Each lifting ram of a stacker needs a head that guides the rod, seals it and ends the stroke.

- Rod: 40 mm, hard-chromed, moving at up to 60 mm/s. The head is its upper guide.
- The ram's collar is 62 mm across, with an M52 × 1.5 thread 25 mm deep. At its mouth is a recess 57 mm wide and 1.55 mm deep for an O-ring 52 × 2.
- Rod seal: U-cup 40 × 50 × 7 to ISO 5597.
- Wiper: snap-in, 40 × 48 × 5, ISO 6195 type A, with its lip standing out at the top.
- Oil pressure reaches 16 MPa, up to the O-ring. At full stroke the rod's piston strikes the head from below. Pressure and piston together push it up with at most 41 kN.
- It must come off for new seals with a simple spanner.
- 300 a year, for indoor use.

The rod slides directly in this part, so I turn it from continuously cast iron bar. Cast iron runs well on hard chrome and needs no separate bush.

The bore is 40.1 mm. Guiding land lies below and above the seal, spread over 43 mm, which keeps the rod upright. The U-cup's groove is 50 mm wide and 8 mm high. The wiper's is 48 × 5, with a 45.5 mm mouth that lets the wiper snap in and its lip stand out.

The threaded shank reaches 22 mm into the collar. Its lower end is the flat stop for the piston. Between thread and head, a relief of 49.6 mm lets the head seat flat and squeeze the O-ring. Oil under the head, out to the O-ring, pulls this ring with 9.9 kN, or 15 MPa on 669 mm², which cast iron bears. The weakest ring is the 6 mm wall round the U-cup's groove. The oil inside stretches it with at most 16 × (31² + 25²) / (31² − 25²) = 76 MPa, counting no help from the thicker iron above and below. A bar of grade 250 grey iron bears that twice over.

The head matches the collar's 62 mm and is 30 mm high. Two 5 mm holes in its side take a pin spanner.

The model, in CadQuery:

```python
"""Ram gland."""

import cadquery as cq

ROD_D = 40
HEAD_D = 62
GLAND_H = 30
GLAND_DOWN = 22
GLAND_THREAD = 52

SEAL_Z, WIPER_Z, WIPER_H, WIPER_MOUTH, GLAND_BORE = 5, 23, 5, 45.5, ROD_D + 0.1
GLAND_OUTSIDE = [
    (GLAND_THREAD / 2 - 1.2, -GLAND_DOWN),
    (GLAND_THREAD / 2, 1.2 - GLAND_DOWN),
    (GLAND_THREAD / 2, -6),
    (GLAND_THREAD / 2 - 1.2, -6),
    (GLAND_THREAD / 2 - 1.2, 0),
    (HEAD_D / 2, 0),
    (HEAD_D / 2, GLAND_H - 1),
    (HEAD_D / 2 - 1, GLAND_H),
]
GLAND_GROOVES = [(25, SEAL_Z, SEAL_Z + 8), (24, WIPER_Z, WIPER_Z + WIPER_H)]  # ISO 5597 seal; ISO 6195 type A wiper, whose lip stands out of the gland's open mouth

gland = (
    cq.Workplane("XZ")
    .polyline([
        *GLAND_OUTSIDE,
        (GLAND_BORE / 2, GLAND_H),
        (GLAND_BORE / 2, 1.5 - GLAND_DOWN),
        (GLAND_BORE / 2 + 0.6, -GLAND_DOWN),
    ])
    .close()
    .revolve(360, (0, 0, 0), (0, 1, 0))
)
for radius, z0, z1 in GLAND_GROOVES:
    gland = gland.cut(cq.Workplane("XY", origin=(0, 0, z0)).circle(radius).extrude(z1 - z0))
gland = gland.cut(
    cq.Workplane("XY", origin=(0, 0, WIPER_Z)).circle(WIPER_MOUTH / 2).extrude(GLAND_H - WIPER_Z)
)

# for a pin spanner
pin_hole = (
    cq.Workplane("XY", origin=(0, 0, 17.5))
    .polyline([
        (HEAD_D / 2 + 1, 0),
        (HEAD_D / 2 + 1, 5 / 2),
        (HEAD_D / 2 - 4, 5 / 2),
        (HEAD_D / 2 - 4 - 0.3 * 5, 0),
    ])
    .close()
    .revolve(360, (0, 0, 0), (1, 0, 0))
)
gland = gland.cut(pin_hole).cut(pin_hole.mirror("YZ"))

result = gland
```
